The cabinet of a palletizing cell is 1,360 mm long, 600 deep and 1,080 high. This part is its rear side, where the fitter reaches the electrics. It is part of a welded shell that is lowered over the machine's base.

Positions are from the left edge seen from outside, heights from the floor.
- The top and both end panels stop 45 mm short of the rear face with flat edges; this part has to meet them.
- Visible edges have a 16 mm outside radius; ball corners of that radius close the two top corners.
- Door opening: 780 to 1,305 mm along, 120 to 1,025 mm high. Three hinges on its left take M5 screws at 767 mm along, in pairs 24 mm apart about heights of 150, 550 and 965 mm.
- Two frame stays, 10 mm thick, pass under the shell at 325 and 815 mm along, up to 83 mm high.
- Beside the second stay a pallet sensor, 12 mm across, reaches through the panel at 840 mm along, with its middle 55 mm high. It is in place before the shell comes down.
- The lower edge stays 10 mm off the floor.
- IP54 indoors; 600 a year.

The seams should be kept off the rounded edges, where grinding would show. So this panel brings the edges with it: a tray of 2 mm DC01 with 45 mm flanges at left, right and top, bent to 14 mm inside and therefore 16 mm outside. The welds to the top and end panels then lie on flat faces. At the two top corners the flanges stop where the next bend begins, which leaves the place for the ball corners.

At 600 a year laser and press brake do the work without a tool of its own.

The door opening of 525 x 905 mm is cut in the same pass, with six 5.5 mm holes for the hinges. It leaves 55 mm of sheet above it and on its right, so the bends there stay clear of the cut.

Two notches, 76 mm wide and open at the bottom, reach up to 90 mm. They let the shell drop over the stays with 7 mm to spare above them. Their width is set by the pallet sensor, which keeps 7 mm from the edge of its notch; the other notch is made alike.

The part in build123d (millimetres):

```python
"""Rear panel. Its door opens on the electrics.
Seen from outside, x = -985 is the left edge, and y is the height from the floor. STAY_X is as seen from the front, so it is mirrored here."""

from types import SimpleNamespace as Sizes
from build123d import *

CABINET_X0, CABINET_X1, CABINET_TOP, SKIRT = -985, 375, 1080, 10
CABINET_MID = (CABINET_X0 + CABINET_X1) / 2
SHEET, CORNER, RETURN = 2, 16, 45  # thickness, outside radius of the edges, depth of the panels' flanges
DOOR_X0, DOOR_X1, DOOR_Z1 = -205, 320, 1025
DOOR_Z0 = 120
DOOR_GAP = 2.5
HINGE_X = DOOR_X0 + DOOR_GAP / 2
HINGE_Z = (150, 550, 965)
HINGE_HOLES = (14, 12)
BASE_Z = 95
STAY_X = (-440, 50)
STAY_NOTCH = 76
CLEARANCE = {3: 3.4, 4: 4.5, 5: 5.5, 6: 6.6, 8: 9, 10: 11, 12: 13.5}
CUT = Mode.SUBTRACT
UP = (Align.CENTER, Align.CENTER, Align.MIN)


def spots(points, z=0):
    return [Pos(x, y, z) for x, y in points]


def slab(w, h, z0, z1, r=0, at=((0, 0),), mode=Mode.ADD):
    """Extrudes a rectangle with corner radius r about each point."""
    with BuildSketch(Plane.XY.offset(z0)) as outline:
        with Locations(*at):
            RectangleRounded(w, h, r) if r else Rectangle(w, h)
    return extrude(outline.sketch, z1 - z0, mode=mode)


def rod(d, z0, z1, at=((0, 0),), mode=Mode.ADD):
    with Locations(*spots(at, min(z0, z1))):
        Cylinder(d / 2, abs(z1 - z0), align=UP, mode=mode)


def prism(points, plane, start, end, mode=Mode.ADD):
    """Extrudes a polygon on a plane; a third number rounds that corner."""
    with BuildSketch(plane.offset(start)) as outline:
        Polygon(*[p[:2] for p in points], align=None)
        for x, y, r in (p for p in points if len(p) > 2):
            fillet(outline.vertices().sort_by_distance((x, y, 0))[0], r)
    return extrude(outline.sketch, end - start, dir=plane.z_dir, mode=mode)


def tray(form):
    """A sheet with its outer face on z = 0 and flanges bent down; each flange ends where the neighbouring bend begins."""
    t, bend = form.t, form.r + form.t
    for plane, (a, b), (left, right), (c, d), (near, far), way in (
            (Plane.XZ, form.x, form.flanges[:2], form.y, form.flanges[2:], -1), (Plane.YZ, form.y, form.flanges[2:], form.x, form.flanges[:2], 1)):
        if left or right:
            start = [(a + t, -t, form.r), (a + t, -left), (a, -left), (a, 0, bend)] if left else [(a, -t), (a, 0)]
            end = [(b, 0, bend), (b, -right), (b - t, -right), (b - t, -t, form.r)] if right else [(b, 0), (b, -t)]
            prism(start + end, plane, *sorted((way * (c + bend * bool(near)), way * (d - bend * bool(far)))))


LONG_PANEL = Sizes(x=(CABINET_X0, CABINET_X1), y=(SKIRT, CABINET_TOP), t=SHEET, r=CORNER - SHEET, flanges=(RETURN, RETURN, 0, RETURN))
DOOR_MIDDLE = ((DOOR_X0 + DOOR_X1) / 2, (DOOR_Z0 + DOOR_Z1) / 2)


def hinge_spots(side):
    return [(HINGE_X + side * HINGE_HOLES[0], z + k * HINGE_HOLES[1]) for z in HINGE_Z for k in (-1, 1)]


def long_panel(stays):
    tray(LONG_PANEL)
    slab(STAY_NOTCH, 2 * (BASE_Z - 5), -SHEET, 0, 4, [(x, 0) for x in stays], CUT)
    slab(DOOR_X1 - DOOR_X0, DOOR_Z1 - DOOR_Z0, -SHEET, 0, 2, [DOOR_MIDDLE], CUT)
    rod(CLEARANCE[5], -SHEET, 0, hinge_spots(-1), CUT)


with BuildPart() as panel:
    long_panel([2 * CABINET_MID - x for x in STAY_X])

result = panel.part
```
